Rubbing on the floor is what keeps this squat rack in place: four pads under its two rear feet do the gripping.

- The foot is a steel tube with a 2 mm wall. Its underside has a 17 mm flat along the middle, then rises on R70 arcs to 3.3 mm at 30 mm either side.
- Two 8 mm holes lie on the foot's middle line, 32 mm apart. The inside of the tube is out of reach.
- The foot's lowest line must stand 9 mm above the floor.
- Each pad carries up to 300 N, and is dragged sideways when the rack's width is changed. It must not come off then.
- Floors: wood, tiles, concrete, sometimes damp. No marks.
- Quantity: 40,000 a year.

Grip asks for rubber, whose marks on floors are still to be tested, and a blind tube asks for fixings that work from outside. The pad is therefore one compression moulding with two barbed studs. The 7.8 mm necks fit the 8 mm holes, and the 9.4 mm barbs squeeze through and spread behind the wall. Two studs also stop the pad from turning when it is dragged.

Its top is hollowed to the foot's own curve, so the load passes through the whole face and not the studs. It is 9 mm thick under the middle of the foot.

The pad is 64 × 62 mm, and its sides slope in by 12 degrees towards the floor, which helps it out of the mould. About 60 × 58 mm touches the floor: 300 N there is under 0.1 MPa, so the rubber hardly sinks. The barbs are small enough to strip out of the mould.

The part in CadQuery (millimetres):

```python
"""Floor pad."""

from math import cos, radians, sin

import cadquery as cq

WALL = 2  # of the foot's tube
FOOT_Z = 9
FOOT_ARCS = [(18, 70), (65, 9), (47, 85), (50, 21)]  # half the section from below: angle, outer radius
ARC_FLAT = WALL  # between two arcs
FLOOR_PAD_L = 64
FLOOR_PAD_W = 62
FLOOR_STUDS = (-16, 16)
STUD_D = 7.8
BARB_D = 9.4
BARB_H = 4


def polar(length, angle):
    return cq.Vector(length * cos(radians(angle)), length * sin(radians(angle)))


def egg(arcs):
    """A rounded triangle that stands on the origin, from the arcs of its right half."""
    at, heading, half = cq.Vector(0, 0), 0, []
    for angle, radius in arcs:
        middle = at + polar(2 * radius * sin(radians(angle / 4)), heading + angle / 4)
        end = at + polar(2 * radius * sin(radians(angle / 2)), heading + angle / 2)
        half.append((at, middle, end))
        heading += angle
        at = end + polar(ARC_FLAT, heading)
    right = [[(p.x - at.x, p.y) for p in arc] for arc in half]
    left = [[(-x, y) for x, y in reversed(arc)] for arc in reversed(right)]

    section = cq.Workplane("YZ").moveTo(*left[-1][-1])
    for start, middle, end in right + left:
        section = section.lineTo(*start).threePointArc(middle, end)
    return section.close()


def stud():
    """A barbed stud that passes through a tube's wall."""
    neck = WALL + 0.1
    return (
        cq.Workplane("XZ")
        .polyline([
            (0, -1),
            (STUD_D / 2, -1),
            (STUD_D / 2, neck),
            (BARB_D / 2, neck),
            (BARB_D / 2, neck + 0.5),
            (3, neck + BARB_H),
            (0, neck + BARB_H),
        ])
        .close()
        .revolve(360, (0, 0, 0), (0, 1, 0))
    )


plan = cq.Sketch().rect(FLOOR_PAD_L, FLOOR_PAD_W).vertices().fillet(5)

pad = (
    cq.Workplane("XY")
    .placeSketch(plan)
    .extrude(-FOOT_Z, taper=12)
    .union(cq.Workplane("XY").placeSketch(plan).extrude(FOOT_Z))
    .cut(egg(FOOT_ARCS).extrude(FLOOR_PAD_L, both=True))
)
for x in FLOOR_STUDS:
    pad = pad.union(stud().translate((x, 0, 0)))

result = pad
```
